Inside a robot's forearm, a hollow shaft takes the bend drive from the elbow to the wrist. Positions are in mm forward of the elbow axis.

- At 161 to 179: a spur gear of 30 bore, locked from behind by a self-locking KM6 nut (M30 x 1.5, 7 wide), with a 3 mm spacer in front.
- At 182 to 189: a bearing 30 x 42 x 7.
- At 950 to 959: a bearing 30 x 47 x 9, a 3 mm spacer, then a mitre gear of 30 bore, 18 long, held on by retaining compound.
- Two lip seals for a 32 shaft run just behind 403 and 950.
- A 17 mm shaft turns inside. A 17 x 23 x 3 seal at the rear end closes the gap.
- The part passes through a bore of 34.

It carries 610 / 40 = 15 N m at peak and turns at up to 1,670 rpm. 800 a year.

With a 34 bore outside and a 17 shaft inside, the room sets the section: 32 outside and 20 inside, which leaves 1 and 1.5 a side. Whirl is the thing to check on 769 mm between bearings. The first speed is π/2 × 5,170 × 0.0094 / 0.769² = 129 Hz, or about 7,700 rpm, far above 1,670.

Drawn 42CrMo4 tube of 38 x 9 already has the bore, so apart from the small seal's seat only the outside is turned, over its whole length. Tube drawn to 32 would save most of that, but it may come 0.15 under size and 1 mm out of straight, and the seal lands take off only 0.05 a side: they would not clean up. Both ends step down to 30.01 for the bearings and gears, and the 32 body forms their shoulders. The rear end is threaded for the nut, with a relief of 27.7 where the thread ends.

Each gear has a keyway 8 wide for a low key, because a normal key would cut nearly through the wall. This one leaves 1.9. Two lands ground to 31.9 carry the seal lips. The rear bore opens to 23 for the small seal.

The part in FreeCAD (millimetres):

```python
"""B tube."""

import FreeCAD as App
import Part
from FreeCAD import Vector

FOREARM = 1025
Z = Vector(0, 0, 1)
KEYS = {8: (5, 3.1, 2)}  # DIN 6885 by width: height, depth in shaft and in hub; 8 is the low form, for tubes
KEY_L, TUBE_KEY = 16, 8  # under 70 MPa at the wrist's peak torques; tight (P9), but drawn size on size
PRESS = 0.01  # interference at bearing rings (k5, N7)
LEAD_IN = 0.5

B_SEAL, T_SEAL = (32, 42, 7), (17, 23, 3)  # lip seals on the long shafts: they keep the forearm dry, and the elbow's grease from the wrist's
B_MITRE_BACK, MITRE_SEAT = 63, 18  # mounting distance, and the length of the bore
LARGE_SHIM_T = 3  # between a hub and its bearing; those of the mitre gears are picked for their backlash
END_GAP = 0.5
BEARINGS = {"6806": (30, 42, 7), "6906": (30, 47, 9)}
WIDE = {size: width for size, (_, _, width) in BEARINGS.items()}
WHEEL_X = {"B": 161, "R": 182}  # the rear face of each spur pair
FOREARM_ROOT = 395
B_BEARING = B_MITRE_BACK + LARGE_SHIM_T  # from the mitre gears' apex
B_SHOULDER = B_BEARING + WIDE["6906"]
R_TUBE = (WHEEL_X["R"], 360)  # from, to along the forearm
LOCK_NUT = (45, 30, 7, 1.5)  # KM6: across, thread, height, pitch
B_TUBE = (WHEEL_X["B"] - LOCK_NUT[2] - 1, FOREARM - B_MITRE_BACK + MITRE_SEAT - END_GAP)
B_RELIEF = (27.7, WHEEL_X["B"] - 1.5, WHEEL_X["B"] + 1)  # behind the lock nut's thread
# the middle of each, the shaft's diameter there, and the key's width
KEYWAYS = [(B_RELIEF[2] + 8.5, 30, TUBE_KEY), (B_TUBE[1] - 9, 30, TUBE_KEY)]
GROOVES = [B_RELIEF]  # floor diameter, from, to
# plunge ground to h11, likewise; the lips go on over a fitting sleeve
SEAL_LANDS = [(B_SEAL[0] - 0.1, x - 16, x) for x in (FOREARM_ROOT + 8, FOREARM - B_SHOULDER)]


def box(u0, u1, v0, v1):
    return [(u0, v0), (u1, v0), (u1, v1), (u0, v1)]


def turned(profile):
    """Revolves a profile of (radius, z) about z."""
    points = [Vector(r, 0, z) for r, z in profile]
    face = Part.Face(Part.makePolygon(points + points[:1]))
    return face.revolve(Vector(0, 0, 0), Z, 360)


def shaft_keyways():
    slots = []
    for middle, d, width in KEYWAYS:
        x, r = d / 2 - KEYS[width][1], width / 2
        low, high = middle - KEY_L / 2 + r, middle + KEY_L / 2 - r
        a, b = Vector(x, r, low), Vector(x, r, high)
        c, d = Vector(x, -r, high), Vector(x, -r, low)
        slot = Part.Wire([
            Part.LineSegment(a, b).toShape(),
            Part.Arc(b, Vector(x, 0, high + r), c).toShape(),
            Part.LineSegment(c, d).toShape(),
            Part.Arc(d, Vector(x, 0, low - r), a).toShape(),
        ])
        slots.append(Part.Face(slot).extrude(Vector(width, 0, 0)))
    return slots


def shaft_grooves():
    return [turned(box(floor / 2, floor, start, end)) for floor, start, end in GROOVES + SEAL_LANDS]


def stepped(outside, inside, edge=LEAD_IN):
    """The profile of a shaft from its steps (diameter, from, to), with its ends and the mouths of its bore chamfered."""
    def line(steps, lead):
        points = [(d / 2, z) for d, *ends in steps for z in ends]
        (r0, z0), (r1, z1) = points[0], points[-1]
        return [(r0 + lead, z0), (r0, z0 + abs(lead)), *points[1:-1], (r1, z1 - abs(lead)), (r1 + lead, z1)]

    return [*line(outside, -edge), *reversed(line(inside, LEAD_IN))]


def in_line(start, *steps):
    """Steps that follow each other, each given by its diameter and its end."""
    return [(d, low, high) for low, (d, high) in zip([start, *(z for _, z in steps)], steps)]


STEPS = (  # outside and inside
    in_line(B_TUBE[0], (30 + PRESS, R_TUBE[0] + WIDE["6806"]), (32, FOREARM - B_SHOULDER), (30 + PRESS, B_TUBE[1])),
    in_line(B_TUBE[0], (T_SEAL[1], B_TUBE[0] + T_SEAL[2] + END_GAP), (20, B_TUBE[1])),
)

piece = turned(stepped(*STEPS))
for tool in shaft_keyways() + shaft_grooves():
    piece = piece.cut(tool)

result = piece
Part.show(result)
```
